Top of a carrier that lifts 1,200 kg loads by 55 mm; 120 a year. Datum: centre of its top face, in the raised position; x across, y along.
- Load: 11.8 kN through two pads 80 wide and 1,150 long, at x ±275.
- Below it, two 6 mm ribs run lengthwise at x ±286, and two cross bars lie at y ±350.
- M10 screws from above at (±250, ±350) and (±130, ±350). The ends they enter may stray by 1 mm.
- M8 screws from below at (±215, ±502) hold load locators.
- A fixed guard, 740 x 1,090, ends 66 below the datum. No gap may show over it when raised.
- A 1.5 mm skirt, welded under the part, runs round the guard, 4 clear of it, and ends 68 below the datum. It keeps fingers off the guard's edge.
- A fixed plate lies 154 below. Travel down is 60 to the hard stop; leave 25 for fingers.
- Stay within 950 x 1,300.

Two heights fix the rim. It must reach past 66 mm to hide the guard's edge when raised, yet leave 25 mm at the bottom: 154 − 60 − 25 = 69 mm at most. A depth of 68 mm gives a 2 mm overlap and a 26 mm gap. The rim alone doesn't keep fingers out: it stands at least 51 mm outside the guard, and at the bottom the sheet is only 66 − 4 − 60 = 2 mm above the guard's edge. The inner skirt closes that way, so the lift must not run without it.

The part is a pan of 4 mm S355, 850 x 1,210 mm, laser cut with eight flanges bent down. The ribs lie under the pads, so the load passes almost straight through the sheet. The corners are cut off at 100 mm, and 6 mm holes relieve the bends. The corners are then welded shut.

The M10 screws get 12 mm holes, so the lift's parts find their own places before tightening. The locators' holes are 9 mm. Cut edges are broken 0.3 mm by hand before coating.

The model, in CadQuery:

```python
"""Deck."""

import math
import cadquery as cq

CLEAR = {3: 3.4, 4: 4.5, 5: 5.5, 6: 6.6, 8: 9, 10: 11, 12: 13.5}
EDGE_BREAK = 0.3  # on the cut edges of plates too long for the tumbler, brushed by hand before they are welded and coated
COVER_GAP = 0.5
DECK = (850, 1210)
DECK_CUT = 100
DECK_T = 4
RIM = 68
DECK_FLOAT = 1  # of the posts and screws in the deck, which find their places before they are tightened
LOCATOR_AT = (215, 502)
JACK_X, JACK_Y = 250, 350
GUIDE_X = 130
SIDES = (-1, 1)


def tan(degrees):
    return math.tan(math.radians(degrees))


def four(x, y):
    return [(i * x, j * y) for j in SIDES for i in SIDES]


def octagon(width, length, cut):
    x, y = width / 2, length / 2
    return [(x, cut - y), (x, y - cut), (x - cut, y), (cut - x, y), (-x, y - cut), (-x, cut - y), (cut - x, -y), (x - cut, -y)]


DECK_SCREWS = four(JACK_X, JACK_Y) + four(GUIDE_X, JACK_Y)


def deck_blank():
    """A pan with eight flanges folded down; z = 0 is its top. Its corners are welded shut, but drawn open"""
    t, relief = DECK_T, 3
    flat = octagon(DECK[0] - 4 * t, DECK[1] - 4 * t, DECK_CUT - 4 * t * (1 - 1 / math.sqrt(2)))
    deck = cq.Workplane("XY").polyline(flat).close().extrude(-t).pushPoints(flat).hole(2 * relief)
    corners = [cq.Vector(x, y, 0) for x, y in flat]
    for a, b in zip(corners, corners[1:] + corners[:1]):
        length = (b - a).Length
        edge = cq.Plane(origin=(a + b) * 0.5, xDir=(b - a).cross(cq.Vector(0, 0, 1)), normal=a - b)
        flange = (
            cq.Workplane(edge)
            .moveTo(0, -t)
            .radiusArc((t, -2 * t), t)
            .lineTo(t, -RIM)
            .lineTo(2 * t, -RIM)
            .lineTo(2 * t, -2 * t)
            .radiusArc((0, 0), -2 * t)
            .close()
            .extrude(length / 2 - relief, both=True)
        )
        # below the bend the flanges widen to close the corners
        skirt = (
            cq.Workplane(edge)
            .center(1.5 * t, -(RIM + 3 * t) / 2)
            .rect(t, RIM - 3 * t)
            .extrude((length + 2 * t * tan(22.5) - COVER_GAP) / 2, both=True)
        )
        deck = deck.union(flange.union(skirt))
    return deck


# the broad faces of the sheet, whose edges are broken except along the folds
deck = (
    deck_blank()
    .faces("not <Z")
    .filter(lambda f: f.Area() > 500)
    .edges()
    .filter(lambda e: e.Length() < RIM or e.Center().z < -RIM / 2)
    .chamfer(EDGE_BREAK)
)

result = (
    deck.pushPoints(DECK_SCREWS)
    .hole(10 + 2 * DECK_FLOAT)
    .pushPoints(four(*LOCATOR_AT))
    .hole(CLEAR[8])
)
```
